Floor and sides of a 4U rack server that weighs 50 kg full and hangs from rails. Datum: x = 0 middle, y = 0 front, z = 0 underside (mm).
- Body 433.4 wide, 798 deep. Below z 89.5 it ends at y 755, where rear drives face out.
- Roof plates, underside z 175.5, have 1 mm skirts down to z 164.5, flush with the sides.
- Rail studs, 5 mm: y 280/520/620, z 30; up to 247 N each.
- Cover pins, 3 mm: y 372/668, z 169; they slide back 8, then lift out.
- Flush 3 mm rivets, floor: x -206/-99.5/7/113.5/206, y 20/95/168; x negated, y 587/660/735; x ±53/±160, y 6/749; x ±55/±160, y 318.5.
- Rivets, sides: y 303.5, z 20/79/140; y 345/475/605/735, z 84; y 791.4, z 118/146; y 25/55, z 25/88/150; y 30/108/190, z 169.
- Flush M2.5 screws: y 248.5, z 20/65/110.
- Standoffs, 4.2 mm: y 251, x -197/-165/-76/20/109/169/207.
- Cable slot 5 x 16: y 5, z 118.
- Side air inlets, y 145-250; no 5 mm ball passes.
- 4,000 yearly.

One folded U of 1.0 mm galvanised steel makes floor and both sides, so no seam lies in the path from floor to rails. At 4,000 a year it is turret punched and bent on a brake.

A stud's 247 N bears on 5 x 1 mm of sheet: 49 MPa, well within mild steel.

Between z 159.5 and 164.4 the sides step inwards by 1 mm, one sheet thickness, so the roof plates' skirts lie flush. The step also stiffens the long free edges.

The cover pins run in L-slots: a level leg for the 8 mm slide, then a 5 mm wide opening to the top edge. Seats that face outwards are countersunk, 0.65 mm deep for rivets and 0.55 mm for screws. Where a bracket or skirt lies outside, the holes are plain.

The side vents are 4 mm squares at 5.2 mm pitch, which stops a 5 mm ball and leaves webs of 1.2 mm. Eight round bosses, 1.5 mm high, are pressed outwards from each side.

CAD program (FreeCAD, mm):

```python
"""Tub."""

import FreeCAD as App
import Part
from FreeCAD import Vector
from math import atan2, cos, dist, radians, sin, tan

WIDTH, DEPTH, HEIGHT, T = 433.4, 798, 176.5, 1.0
SIDE = WIDTH / 2
LOWER_DEPTH, STEP_Z, NOTCH_Z = 755, 89.5, 108  # the lower half ends short of the upper
JOGGLE = (159.5, 164.4)
LIP_TOP = 174.5
LIP_PIN_Z = 169
VENT, VENT_PITCH = 4, 5.2
BOSS_D, BOSS_H = 10, 1.5
BOSSES = [(215 + 180 * i, z) for i in range(4) for z in (103, 145)]
RAIL_STUDS, RAIL_STUD_D = [(y, 30) for y in (280, 520, 620)], 5
COVER_PINS_Y = (372, 668)
COVER_PIN_D = 3
END_PLAY = 0.6
RIVET = (4.4, 3.1)
FLUSH_SCREW = (4, 2.9)
STANDOFF_D = 4.2
CLINCH = 0.09
COLUMNS = 4
BAY_W = 106.5
WALL_RIVET_X = 7
WALL_RIVETS_Y = (20, 95, 168)
SILL_RIVETS = [(x, 6) for x in (-160, -53, 53, 160)]
PANEL_SEAT_Y = 791.4
DECK_RIVET_Z = 84
DECK_RIVETS = [(y, DECK_RIVET_Z) for y in (345, 475, 605, 735)]
FAN_WALLS_Y = {1: 240.5, -1: 311.5}
FAN_SEATS_Z = {1: (20, 65, 110), -1: (20, 79, 140)}
FAN_FOOT_X = (-160, -55, 55, 160)
FAN_BOARD_Y = 251
FAN_BOARD_HOLES_X = (-197, -165, -76, 20, 109, 169, 207)
PANEL_RIVETS_Z = (118, 146)
LATCH_PIN = (314, 171.5)
LATCH_ARM = 9.5
LATCH_SWING = 50
HEEL = (LATCH_PIN[0] + LATCH_ARM * sin(radians(LATCH_SWING / 2)), LATCH_PIN[1] - LATCH_ARM * cos(radians(LATCH_SWING / 2)))
COVER_TRAVEL = 2 * (HEEL[0] - LATCH_PIN[0])
BRACKET_RIVETS = [(y, z) for y in (25, 55) for z in (25, 88, 150)]
EAR_CABLE_Z = 118
EAR_SLOT = (5, EAR_CABLE_Z, 5, 16)  # for a flat cable


def grid(u, v, nu, nv, pitch=VENT_PITCH):
    return [(u + (i - (nu - 1) / 2) * pitch, v + (j - (nv - 1) / 2) * pitch) for i in range(nu) for j in range(nv)]


def prism(points, direction):
    return Part.Face(Part.makePolygon(points + points[:1])).extrude(direction)


def trough(s):
    """Solid trough whose skin lies s outside the middle line of the sheet."""
    rise = s * tan(atan2(T, JOGGLE[1] - JOGGLE[0]) / 2)
    half = [
        (SIDE - T / 2 + s, T / 2 - s),
        (SIDE - T / 2 + s, JOGGLE[0] + rise),
        (SIDE - 1.5 * T + s, JOGGLE[1] + rise),
        (SIDE - 1.5 * T + s, LIP_TOP),
    ]
    outline = [(-x, z) for x, z in half[::-1]] + half
    solid = prism([Vector(x, 0, z) for x, z in outline], Vector(0, DEPTH, 0))
    for low, high, radius in (
        (-1, JOGGLE[0] + 1, 1.5 * T + s),
        (JOGGLE[1] - 1, JOGGLE[1] + 1, 1.5 * T - s),
    ):
        # only the lengthwise edges have their middle at half depth
        edges = [
            e for e in solid.Edges
            if abs(e.CenterOfMass.y - DEPTH / 2) < 1 and low < e.CenterOfMass.z < high
        ]
        solid = solid.makeFillet(radius, edges)
    return solid


def across(profile):
    """Prism on a profile in (y, z) that cuts through both sides."""
    return prism([Vector(-WIDTH, y, z) for y, z in profile], Vector(2 * WIDTH, 0, 0))


def across_round(spots, d):
    return [Part.makeCylinder(d / 2, 2 * WIDTH, Vector(-WIDTH, y, z), Vector(1, 0, 0)) for y, z in spots]


def across_rect(spots, w, h):
    return [Part.makeBox(2 * WIDTH, w, h, Vector(-WIDTH, y - w / 2, z - h / 2)) for y, z in spots]


def countersink(size, t, point, way):
    head, hole = size[0] / 2, size[1] / 2
    sink = head - hole
    cone = Part.makeCone(head, hole, sink, point, way * -1)
    return cone.fuse(Part.makeCylinder(hole, t - sink, point - way * sink, way * -1))


def boss(point, way):
    return Part.makeCone(BOSS_D / 2 + BOSS_H, BOSS_D / 2, BOSS_H, point, way)


def side_seats(spots, x=SIDE):
    return [(Vector(s * x, y, z), Vector(s, 0, 0)) for s in (-1, 1) for y, z in spots]


WALLS = [((i - COLUMNS / 2) * BAY_W, 1 if i < COLUMNS else -1) for i in range(COLUMNS + 1)]  # x, and the way its flanges point

FRONT_RIVETS = [(x + s * WALL_RIVET_X, y) for x, s in WALLS for y in WALL_RIVETS_Y] + SILL_RIVETS
REAR_RIVETS = [(-x, LOWER_DEPTH - y) for x, y in FRONT_RIVETS]
FAN_FOOT_RIVETS = [(x, FAN_WALLS_Y[-1] + 7) for x in FAN_FOOT_X]
FLOOR_SEATS = [(Vector(x, y, 0), Vector(0, 0, -1)) for x, y in FRONT_RIVETS + REAR_RIVETS + FAN_FOOT_RIVETS]
SKIRT_RIVETS = [(y, LIP_PIN_Z) for y in (30, 108, 190)]
FAN_WALL_SEATS = {s: side_seats([(y + 8 * s, z) for z in FAN_SEATS_Z[s]]) for s, y in FAN_WALLS_Y.items()}
DECK_SIDE_SEATS, PANEL_SIDE_SEATS = side_seats(DECK_RIVETS), side_seats([(PANEL_SEAT_Y, z) for z in PANEL_RIVETS_Z])
BOSS_SEATS = side_seats(BOSSES)
TUB_SEATS = FLOOR_SEATS + FAN_WALL_SEATS[-1] + DECK_SIDE_SEATS + PANEL_SIDE_SEATS

# Bent sheet, with the lower half cut short at the rear
tub = trough(T / 2).cut(trough(-T / 2))
tub = tub.cut(
    across([(LOWER_DEPTH, 0), (DEPTH, 0), (DEPTH, NOTCH_Z), (DEPTH - 3, NOTCH_Z), (DEPTH - 3, STEP_Z), (LOWER_DEPTH, STEP_Z)])
)

# Slots for the cover pins, open at the top
reach, low, high = COVER_PIN_D / 2 + END_PLAY, LIP_PIN_Z - COVER_PIN_D / 2 - 0.15, LIP_PIN_Z + COVER_PIN_D / 2 + 0.45
for y in COVER_PINS_Y:
    end = y + COVER_TRAVEL + reach
    tub = tub.cut(
        across([
            (y - reach, low), (end, low), (end, HEIGHT),
            (end - 5, HEIGHT), (end - 5, high), (y - reach, high),
        ])
    )

# Embossed bosses
tub = tub.fuse([boss(point, way) for point, way in BOSS_SEATS])
tub = tub.cut([boss(point - way * T, way) for point, way in BOSS_SEATS])

# Countersunk holes
tub = tub.cut([countersink(FLUSH_SCREW, T, point, way) for point, way in FAN_WALL_SEATS[1]])
tub = tub.cut([countersink(RIVET, T, point, way) for point, way in TUB_SEATS])

# Fan board standoffs
tub = tub.cut([Part.makeCylinder(STANDOFF_D / 2, T, Vector(x, FAN_BOARD_Y, 0)) for x in FAN_BOARD_HOLES_X])

# Holes and vents through both sides
side_vents = [p for p in grid(198, 135, 19, 7) if dist(p, BOSSES[1]) > 13] + grid(190, 61, 16, 8)
tub = tub.cut(
    across_round(BRACKET_RIVETS + SKIRT_RIVETS, RIVET[1])
    + across_round(RAIL_STUDS, RAIL_STUD_D - CLINCH)
    + across_rect([EAR_SLOT[:2]], *EAR_SLOT[2:])
    + across_rect(side_vents, VENT, VENT)
)

result = tub
Part.show(result)
```
